- Job: right-hand end wall of a crockery cupboard, and the wall that one door hangs on.
- Measure y from the front of the cupboard's top and z from the cupboard's floor.
- Top and floor are 289 mm apart and 330 deep. Both have 8 mm holes, 12 deep, for 30 mm dowels at y = 96, 176 and 256.
- A 4 mm back panel stands at y = 319.6 to 323.6 and enters the wall's left face by 4.5 mm.
- Two hinge plates, 2 mm thick, screw to the left face with 3.5 × 16 mm wood screws at y = 66, at z = 47 and 79, and at z = 210 and 242.
- The door weighs 1.4 kg, is 371 mm wide and swings 100 degrees.
- Its front edge gets 2 mm edging and finishes at y = 7.
- 400 a year, in kitchen steam.

The door's 14 N acts about 0.18 m from the hinge line, and the hinges are 163 mm apart, so the upper one pulls with only about 15 N. Wood screws in 18 mm MDF take that easily, and 2.5 mm pilots 15 deep stop the board from splitting. Past the 2 mm plates the 16 mm screws enter only 14 mm, so they don't break through.

The board is 321 × 289 mm: 330 less the 7 mm set-back and 2 mm of edging. It is veneered and varnished against steam.

The back's groove, 4.4 wide and 5 deep, runs out at both ends, where top and floor hide it. Groove, pilots and outline are all routed from the left face. Only the six dowel holes, 20 mm deep in the ends, need a second set-up on a boring jig.

The part in OpenSCAD (millimetres):

```openscad
// Upper right side.

$fn = 96;
eps = 0.01;

HEIGHT = 1800;
UPPER_D = 330;
UPPER_Z = 1475;
T = 18;  // oak-veneered board, its MDF moisture resistant; core and face veneers are drawn as one
BAND = 2;
PANEL = 4;
SIDE_Y = 7;
FRONT_Y = 10;
GAP = 3;
GROOVE_DEEP = 5;
BACK_LIP = 6;
FIT = 0.4;
GROOVE_W = PANEL + FIT;
UPPER_H = HEIGHT - UPPER_Z - 2 * T;
REAR_Y = FRONT_Y + T;  // inner face of doors and fronts
UPPER_DOOR_H = UPPER_H - 2 * GAP;
DOWEL = [8, 30];
DOWEL_IN = 12;  // depth of a dowel's hole in a board's face
UPPER_DOWELS = [96, 176, 256];
PILOT_D = 2.5;
PILOT_DEEP = 15;
PITCH = 32;
ROW = 37;
UPPER_HINGES = [60, UPPER_DOOR_H - 60];
PLATE_Y = ROW + 1;

function end_depth(dowel) = dowel[1] - DOWEL_IN + 2;

function back_y(depth) = depth - BACK_LIP - GROOVE_W;

module board() {
    translate([-T / 2, SIDE_Y + BAND, 0])
        cube([T, UPPER_D - SIDE_Y - BAND, UPPER_H]);
}

module groove() {
    translate([-T / 2 - GROOVE_DEEP, back_y(UPPER_D), -eps])
        cube([2 * GROOVE_DEEP, GROOVE_W, UPPER_H + 2 * eps]);
}

module lower_dowels() {
    for (y = UPPER_DOWELS)
        translate([0, y, -eps])
            cylinder(d = DOWEL[0], h = end_depth(DOWEL) + eps);
}

module upper_dowels() {
    for (y = UPPER_DOWELS)
        translate([0, y, UPPER_H - end_depth(DOWEL)])
            cylinder(d = DOWEL[0], h = end_depth(DOWEL) + eps);
}

module hinge_pilots() {
    for (z = UPPER_HINGES, s = [-1, 1])
        translate([-T / 2 - eps, REAR_Y + PLATE_Y, GAP + z + s * PITCH / 2])
            rotate([0, 90, 0])
                cylinder(d = PILOT_D, h = PILOT_DEEP + eps);
}

difference() {
    board();
    groove();
    lower_dowels();
    upper_dowels();
    hinge_pilots();
}
```
